Each wheel of a small indoor robot has an open outer side, with the axle's head in view; this part covers it and turns with the wheel at up to 480 rpm. Take the wheel's outer rim face as datum. The rim is 11 mm in radius outside and 8.6 mm inside. The plastic hub is 5.6 mm across, ends 1.7 mm below the datum in a 0.3 mm chamfer and stands free for 2.9 mm. The fixed axle's head, 4.4 mm across, reaches to 0.6 mm below the datum and must not be touched. A fixed wall stands about 2.9 mm outside the datum. There is no load but handling and hair. With four to a robot, 600,000 are needed a year.

At 600,000 a year the cap should go on with one push and no other part. A 7.6 mm tube behind the dome has a 5.5 mm socket that reaches 2.5 mm over the hub. The hub's chamfer leads it on, and it presses 0.1 mm tight over the other 2.2 mm. Beyond the hub the bore narrows to 5 mm and still clears the axle's head all round.

The outside is a shallow dome of 60 mm radius, 2 mm proud of the rim in the middle, which leaves about 0.9 mm to the fixed wall. If the cap works loose, the wall stops it while more than half the socket is still on the hub.

Its 10.8 mm radius stays just inside the rim, clear of the tread. Walls are 1 to 1.4 mm. Six swept notches cut the edge. Acetal is springy enough for the press fit, and the core forms the stepped socket in a plain two-part mould.

CAD program (FreeCAD, mm):

```python
"""Hub cap. A shallow dome with swept notches round its rim; the fixed wall stands 0.9 mm off and keeps it on its hub.
Z runs outward along the axle, and the datum, the wheel's outer rim face, is at Z = 26."""

import math
import FreeCAD as App
import Part
from FreeCAD import Vector


def sin(a): return math.sin(math.radians(a))


def cos(a): return math.cos(math.radians(a))


def tan(a): return math.tan(math.radians(a))


def polar(r, a, z=0): return Vector(r * cos(a), r * sin(a), z)


RIB = 1.2
DRAFT = 0.7
TREAD_X = 21.5
BELT_W = 9
BELT_OUT = TREAD_X + BELT_W / 2
HUB_D = 5.6
HUB_OUT = 24.3
HUB_SEAT = 2.5
HUBCAP_R, HUBCAP_TOP, HUBCAP_DOME, HUBCAP_NOTCHES = 10.8, 28, 60, 6


def rod(d, z0, z1, draft=0):
    """d across at z1, and wider toward z0 by the draft."""
    foot, axis, high = Vector(0, 0, z0), Vector(0, 0, z1 - z0), abs(z1 - z0)
    if draft:
        return Part.makeCone(d / 2 + high * tan(draft), d / 2, high, foot, axis)
    return Part.makeCylinder(d / 2, high, foot, axis)


def hub_dome(inset=0):
    # lying along -X, the sphere has its seam at the bottom, clear of the cap
    return Part.makeSphere(HUBCAP_DOME - inset, Vector(0, 0, HUBCAP_TOP - HUBCAP_DOME), Vector(-1, 0, 0), -90, 90, 360)


edge, socket = BELT_OUT + 1, HUB_OUT - HUB_SEAT

cap = rod(2 * HUBCAP_R, BELT_OUT, HUBCAP_TOP + 1)
cap = cap.common(hub_dome())
cap = cap.cut(hub_dome(RIB))
cap = cap.fuse(rod(HUB_D + 2, edge + 0.3, socket, DRAFT)).removeSplitter()
cap = cap.cut(rod(HUB_D - 0.1, socket, HUB_OUT + 0.2))
cap = cap.cut(rod(HUB_D - 0.6, socket, HUBCAP_TOP - 1.1))

z = BELT_OUT - 1
corners = [polar(HUBCAP_R + 0.8, 5, z), polar(HUBCAP_R + 0.8, 23, z), polar(HUBCAP_R - 2.7, 41, z), polar(HUBCAP_R - 3.4, 35, z)]
notch = Part.Face(Part.makePolygon(corners + corners[:1])).extrude(Vector(0, 0, 4))
for i in range(HUBCAP_NOTCHES):
    cap = cap.cut(notch.rotated(Vector(0, 0, 0), Vector(0, 0, 1), i * 360 / HUBCAP_NOTCHES))

result = cap.removeSplitter()
Part.show(result)
```
